Each servo ships with a two-sided arm that the user pushes on and screws down, so we need 20,000 a year. It turns the shaft's torque into a pull on push rods: 2.06 N m at stall, often on one rod alone.

The shaft has 25 V-shaped spline teeth, 5.9 mm across the tips and 5.4 mm at the roots. It stands 4.4 mm above the servo's top, which the arm must not rub. It is tapped M3, 5.5 mm deep, for an M3 x 6 screw with a pan head 5.6 mm across and 2.4 mm high. The rods end in 1.2 mm wire hooks, and users want a choice of positions between 12 and 25 mm from the axis on both sides. The arm is fitted and removed by hand, with no slack allowed on the spline. It works in the open, in dust.

Twenty-five fine teeth inside a hub are easy to mould and slow to cut, so the arm is PA6-GF30, parted under its arms.

The socket is 3.8 mm deep, which keeps the hub 0.6 mm off the servo's top. It is 0.02 mm tight on the spline, with a lead-in to start it by hand. A floor of 1.4 mm lies between socket and screw, so the M3 x 6 reaches 4.6 mm into the shaft. The head sinks into a 6.2 mm well.

Each arm has five 1.4 mm holes, from 12 to 24.8 mm at a pitch of 3.2 mm. The arms are 2.3 mm thick and taper toward round ends 7.4 mm across. With 83 N at the outer hole, the arm bends most at the edge of the central ring: 83 x 18.5 mm over about 54 mm³ is 28 MPa. Three gussets per arm stiffen it against rods that pull at a slant.

CAD program (build123d, mm):

```python
"""Horn, the two-sided arm. Heights count upward from the hub's underside, which sits 0.6 mm above the servo's top."""

from math import asin, cos, degrees, radians, sin
from build123d import *

DRAFT = 1
LEAD_IN = 0.3
SPLINE_TEETH = 25
SPLINE_ROOT_D, SPLINE_CREST_D = 5.4, 5.95  # its V flanks would meet just outside the tips
NECK_D = 5.3
EDGE_R = 0.3
BOSS_DRAFT = 5
HORN_HUB_D, HORN_HUB_H, HORN_T, HORN_MIDDLE_D, HORN_TIP_D = 9.4, 6.2, 2.3, 13.4, 7.4
HORN_RING_D, HORN_RING_H, HORN_MOUTH_D, HORN_MOUTH_H, HORN_WELL_D = 12.6, 1.2, 7.6, 1, 6.2
HORN_SOCKET_H, HORN_WELL_Z, HORN_SCREW_HOLE_D = 3.8, 5.2, 3.2
HORN_PRESS, HORN_LEAD_IN = 0.02, 0.5  # a snug push onto the spline
HORN_HOLES, HORN_HOLE_D, HORN_FIRST_R, HORN_HOLE_PITCH = 5, 1.4, 12, 3.2
HORN_REACH = HORN_FIRST_R + (HORN_HOLES - 1) * HORN_HOLE_PITCH
HORN_GUSSET_T, HORN_GUSSET_H, MIDDLE_GUSSET_L, EDGE_GUSSET_L, EDGE_GUSSET_Y = 0.9, 0.9, 8.8, 9.6, 5.7
SIDES = (-1, 1)


def level(z):
    """A sketch plane at height z that faces up."""
    return Plane.XY.offset(z)


def under(z):
    """A sketch plane at height z that faces down."""
    return Plane((0, 0, z), x_dir=(1, 0, 0), z_dir=(0, 0, -1))


def polar(d, angle):
    return d / 2 * cos(radians(angle)), d / 2 * sin(radians(angle))


def serration(z, count, crest_d, root_d):
    """V teeth round the axis, one of them on +x."""
    with BuildSketch(level(z)) as star:
        Polygon(*[polar(d, 180 * k / count) for k, d in enumerate(count * (crest_d, root_d))], align=None)
    return star.sketch


def half_section(*points):
    """A half section from (diameter, height) points, to be revolved about z."""
    with BuildSketch(Plane.XZ) as section:
        with BuildLine():
            Polyline(*[(d / 2, z) for d, z in points], close=True)
        make_face()
    return section.sketch


def seat(d, depth, x, z, way, lead_in=LEAD_IN, stock=0):
    """A round seat with a lead-in, its mouth at (x, 0, z); way is 1 if it runs upward, -1 if downward. Stock stays on its wall and floor."""
    bore, floor = d - 2 * stock, way * (depth - stock)
    with BuildPart() as room:
        revolve(half_section((0, 0), (d + 2 * lead_in, 0), (bore, way * (lead_in + stock)), (bore, floor), (0, floor)), Axis.Z)
    return Pos(x, 0, z) * room.part


arm_top = HORN_HUB_H + HORN_T
lean = degrees(asin((HORN_MIDDLE_D - HORN_TIP_D) / 2 / HORN_REACH))
with BuildPart() as horn:
    with BuildSketch(level(HORN_HUB_H)):
        root, tip = Vector(polar(HORN_MIDDLE_D, 90 - lean)), Vector(polar(HORN_TIP_D, 90 - lean)) + Vector(HORN_REACH, 0)
        with BuildLine():
            for side in SIDES:
                Line(side * Vector(root.X, -root.Y), side * Vector(tip.X, -tip.Y))
                ThreePointArc(side * Vector(tip.X, -tip.Y), (side * (HORN_REACH + HORN_TIP_D / 2), 0), side * tip)
                Line(side * tip, side * root)
                ThreePointArc(side * root, (0, side * HORN_MIDDLE_D / 2), side * Vector(-root.X, root.Y))
        make_face()
    extrude(amount=HORN_T, taper=DRAFT)
    fillet(horn.edges().group_by(Axis.Z)[-1], EDGE_R)
    with BuildSketch(under(HORN_HUB_H)):
        Circle(HORN_HUB_D / 2)
    extrude(amount=HORN_HUB_H, taper=DRAFT)
    with BuildSketch(level(arm_top)):
        Circle(HORN_RING_D / 2)
    extrude(amount=HORN_RING_H, taper=BOSS_DRAFT)
    fillet(horn.edges().group_by(Axis.Z)[-1], EDGE_R)
    # Three gussets from the ring out along each arm: one in the middle and one beside each edge
    with BuildPart():
        for y, turn, flat, toe in (0, 0, HORN_RING_D / 2 - EDGE_R, MIDDLE_GUSSET_L), (EDGE_GUSSET_Y, lean, HORN_GUSSET_H, EDGE_GUSSET_L):
            with BuildSketch(Plane.XZ.offset(y).rotated((0, 0, turn))), Locations((0, arm_top)):
                Polygon((0, 0), (toe, 0), (flat, HORN_GUSSET_H), (0, HORN_GUSSET_H), align=None)
            extrude(amount=HORN_GUSSET_T / 2, both=True)
        mirror(about=Plane.XZ)
        mirror(about=Plane.YZ)
    # The screw's well, stepped by a cone
    top = arm_top + HORN_RING_H
    with BuildSketch(under(top)):
        Circle(HORN_MOUTH_D / 2)
    extrude(amount=HORN_MOUTH_H, mode=Mode.SUBTRACT)
    add(seat(HORN_WELL_D, top - HORN_MOUTH_H - HORN_WELL_Z, 0, top - HORN_MOUTH_H, -1, (HORN_MOUTH_D - HORN_WELL_D) / 2), mode=Mode.SUBTRACT)
    # Socket for the 25T servo spline
    extrude(serration(0, SPLINE_TEETH, SPLINE_CREST_D - HORN_PRESS, SPLINE_ROOT_D - HORN_PRESS), HORN_SOCKET_H, mode=Mode.SUBTRACT)
    add(seat(NECK_D, HORN_SOCKET_H, 0, 0, 1, HORN_LEAD_IN), mode=Mode.SUBTRACT)
    Hole(HORN_SCREW_HOLE_D / 2)
    with GridLocations(HORN_FIRST_R + HORN_REACH, 0, 2, 1), GridLocations(HORN_HOLE_PITCH, 0, HORN_HOLES, 1):
        Hole(HORN_HOLE_D / 2)

result = horn.part
```
